Nine small doors side by side in an outdoor book cabinet turn on 6 mm plastic pivots, and this part carries the lower ones; the upper ones run in an aluminium bar. With the row's middle as datum, the pivots start at −300.5 mm and follow every 68 mm and reach 7 mm down, 6 mm in front of an aluminium shelf's upright flange. This has M3 threads at −280, 0 and 280 mm, 3 mm above the pivots' tips, and a rubber drip rail meets it 0.8 mm below the tips. A reader who pulls at a door puts up to 75 N on one pivot, away from the flange, at −15 to 45 °C and in rain, and 240 of these are needed a year.

Both pivots of a door must stay in line in heat and frost. At −15 °C a plastic strip would shrink about 0.5 mm more than the aluminium bar above at the outermost door, while the pivot has only 0.3 mm of play. So this is aluminium as well: 12 × 8 mm flat bar, milled to 7.5 mm to clear the drip rail, sawn to 616 mm and anodised against rain and wear.

The nine holes are 6.3 mm and lie in the middle of the width, with 2.85 mm of metal on each side. They go right through, so that water and grit fall out. A jig places them, as their pitch sets the gaps between the doors.

Three M3 screws go through from the front, clear of the pivot holes. A pull of 75 N halfway between two of them makes 5.3 N m, or about 34 MPa at a pivot hole.

The model, in build123d:

```python
"""Sill. The doors' lower pivots run in it. Anodised aluminium, so that it grows with the shelf and the bar above.
x = 0 is the row's middle; the shelf's flange is at y = 17, and the pivots' tips are at z = 2."""

import math
from collections import namedtuple
from build123d import *

PITCH = {3: 0.5, 4: 0.7, 5: 0.8, 6: 1, 8: 1.25, 10: 1}
CLEAR = {3: 3.4, 4: 4.5, 5: 5.5, 6: 6.6, 8: 9}
DOWN = (0, 0, -1)
LEFT = (0, 1, 0)
SLOTS = 9
SLOT_PITCH = 68
DIVIDER_T = 2
SILL_Y, SILL, SILL_TOP, SILL_SCREW_X, SILL_SCREW_Z = 5, (12, 7.5), 9, (-280, 0, 280), 5
PIVOT_Y = 11
PIVOT_GAP = 4.5
PIVOT_HOLE = 6.3
DIVIDER_X = [(k - SLOTS / 2) * SLOT_PITCH for k in range(SLOTS + 1)]
PIVOT_X = [x + DIVIDER_T / 2 + PIVOT_GAP for x in DIVIDER_X[:-1]]
Bore = namedtuple("Bore", "at along d depth tap blind", defaults=(False, False))


def sin(degrees):
    return math.sin(math.radians(degrees))


def tan(degrees):
    return math.tan(math.radians(degrees))


def outline(*points, on=Plane.XY):
    """A polygon; a third number rounds that corner."""
    spots, corners = [Vector(*p[:2]) for p in points], []
    for k, (spot, point) in enumerate(zip(spots, points)):
        if len(point) == 2:
            corners.append([spot])
            continue
        back, ahead = ((other - spot).normalized() for other in (spots[k - 1], spots[(k + 1) % len(spots)]))
        half, radius = back.get_angle(ahead) / 2, point[2]
        corners.append([spot + back * radius / tan(half), spot + (back + ahead).normalized() * radius * (1 / sin(half) - 1), spot + ahead * radius / tan(half)])
    edges = [Edge.make_three_point_arc(*c) for c in corners if len(c) > 1]
    edges += [Edge.make_line(a[-1], b[0]) for a, b in zip(corners, corners[1:] + corners) if (a[-1] - b[0]).length > 1e-6]
    face = Face(Wire(edges))
    return on * (face if face.normal_at().Z > 0 else -face)


def span(x, y, z):
    """The block between two values on each axis."""
    return Solid.make_box(abs(x[1] - x[0]), abs(y[1] - y[0]), abs(z[1] - z[0]), Plane((min(x), min(y), min(z))))


def drill(holes):
    """Cuts drilled holes. A blind one ends in the drill's point, three pitches under its thread."""
    tools = []
    for hole in holes:
        steps = [(0, -2), (hole.d / 2, -2), (hole.d / 2, hole.depth)]
        if hole.tap and hole.blind:
            core = (hole.d - PITCH[hole.d]) / 2
            steps += [(core, hole.depth), (core, hole.depth + 3 * PITCH[hole.d])]
        steps.append((0, steps[-1][1] + hole.blind * steps[-1][0] / tan(59)))
        tools.append(Plane(hole.at, z_dir=hole.along) * Solid.revolve(outline(*steps, on=Plane.XZ), 360, Axis.Z))
    add(tools, mode=Mode.SUBTRACT)


SHELF_Y = SILL_Y + SILL[0]
SILL_L = 2 * DIVIDER_X[-1] + 2 * DIVIDER_T
SILL_HOLES = [Bore((x, PIVOT_Y, SILL_TOP), DOWN, PIVOT_HOLE, SILL[1]) for x in PIVOT_X] + [Bore((x, SILL_Y, SILL_SCREW_Z), LEFT, CLEAR[3], SILL[0]) for x in SILL_SCREW_X]

with BuildPart() as part:
    add(span((-SILL_L / 2, SILL_L / 2), (SILL_Y, SHELF_Y), (SILL_TOP - SILL[1], SILL_TOP)))
    drill(SILL_HOLES)

result = part.part
```
